Job: carry a servo motor's torque past two other gear wheels to the wheel that it drives. Distances run from the shoulder on the motor's shaft.

- Motor shaft: 22 mm, 37 long, with a 6 mm key from 3 to 29 that stands 2.5 mm out, and an M8 thread 20 deep in its end
- Driven wheel: module 2, 105 teeth, 20°, from 85 to 101, its axis 140 mm away
- On that same axis, wheels of 168 mm diameter at 30 to 46 and 180 mm at 56 to 72 must be cleared
- 28 N m at peak, 3,310 rpm, in oil
- Gear teeth can't be ground after hardening
- Yearly need: 300

With 140 mm between axes at module 2, the pinion gets 35 teeth. They are 18 mm wide, from 84 to 102, and overlap the wheel by 1 mm at each end.

The teeth sit far out, so a 36 mm stem carries them. It clears the largest passing wheel by 32 mm. The tooth load of 851 N bends the stem most where the keyway's run-out groove, 29 mm across, thins it. The stress there is about 20 MPa.

The bore fits the shaft for 39 mm, then narrows to 9 mm for a long M8 screw from the front that pulls the pinion against the shoulder. The keyway is blind, so the groove at its end gives the slotting tool room.

Flank pressure is about 460 MPa. Nitrided 42CrMo4 takes that and hardly distorts, so the teeth are hobbed to size on the ground bore, and nitriding comes last.

The part in FreeCAD (millimetres):

```python
"""J4 pinion."""

import math
import FreeCAD as App
import Part
from FreeCAD import Vector

LEAD = 0.5
BACKLASH = 0.04


def polar(radius, angle):
    return Vector(radius * math.cos(math.radians(angle)), radius * math.sin(math.radians(angle)), 0)


def half_tooth(module, count, radius):
    """Half the angle that a 20 degree involute tooth takes at this radius."""
    involute = lambda a: math.tan(a) - a
    base = module * count / 2 * math.cos(math.radians(20))
    return math.degrees((math.pi / 2 - BACKLASH) / count + involute(math.radians(20)) - involute(math.acos(min(base / radius, 1))))


def tooth_gaps(m, n, z0, z1):
    """What the hob takes from a blank; a tooth stands on +x."""
    radii, edges = [m * (n / 2 + k) for k in (-1.25, 0, 1.1)], []
    flank = lambda k, way: [polar(r, 360 * k / n + way * half_tooth(m, n, r)) for r in radii]
    for k in range(n):
        rising, falling = flank(k, -1), flank(k, 1)[::-1]
        edges += [
            Part.Arc(*rising).toShape(),
            Part.LineSegment(rising[-1], falling[0]).toShape(),
            Part.Arc(*falling).toShape(),
            Part.LineSegment(falling[-1], flank(k + 1, -1)[0]).toShape(),
        ]
    gear = Part.Face(Part.Wire(edges)).extrude(Vector(0, 0, z1 - z0))
    gear.translate(Vector(0, 0, z0))
    return Part.makeCylinder(radii[-1] + m, z1 - z0, Vector(0, 0, z0)).cut(gear)


module, count, z0, z1 = 2, 35, 84, 102
tip = module * (count + 2)
seat = 36
shaft, shaft_end = 22, 39
screw_hole = 9
key_width, key_reach, key_end = 6, 13.8, 32

# half section (r, z), outside upwards and then inside downwards
points = [
    (seat / 2 - LEAD, 0),
    (seat / 2, LEAD),
    (seat / 2, z0),
    (tip / 2 - LEAD, z0),
    (tip / 2, z0 + LEAD),
    (tip / 2, z1 - LEAD),
    (tip / 2 - LEAD, z1),
    (screw_hole / 2 + LEAD, z1),
    (screw_hole / 2, z1 - LEAD),
    (screw_hole / 2, shaft_end),
    (shaft / 2, shaft_end),
    (shaft / 2, LEAD),
    (shaft / 2 + LEAD, 0),
]
profile = Part.makePolygon([Vector(r, 0, z) for r, z in points + points[:1]])
blank = Part.Face(profile).revolve(Vector(0, 0, 0), Vector(0, 0, 1), 360)

# The groove into which the slotting tool runs at the end of a blind keyway.
groove_d = math.ceil(math.hypot(2 * key_reach, key_width) + 0.5)
groove = Part.makeCylinder(groove_d / 2, 6, Vector(0, 0, key_end))

keyway = Part.makeBox(key_reach, key_width, key_end, Vector(0, -key_width / 2, 0))

result = blank.cut(groove).cut(tooth_gaps(module, count, z0, z1)).cut(keyway).removeSplitter()
Part.show(result)
```
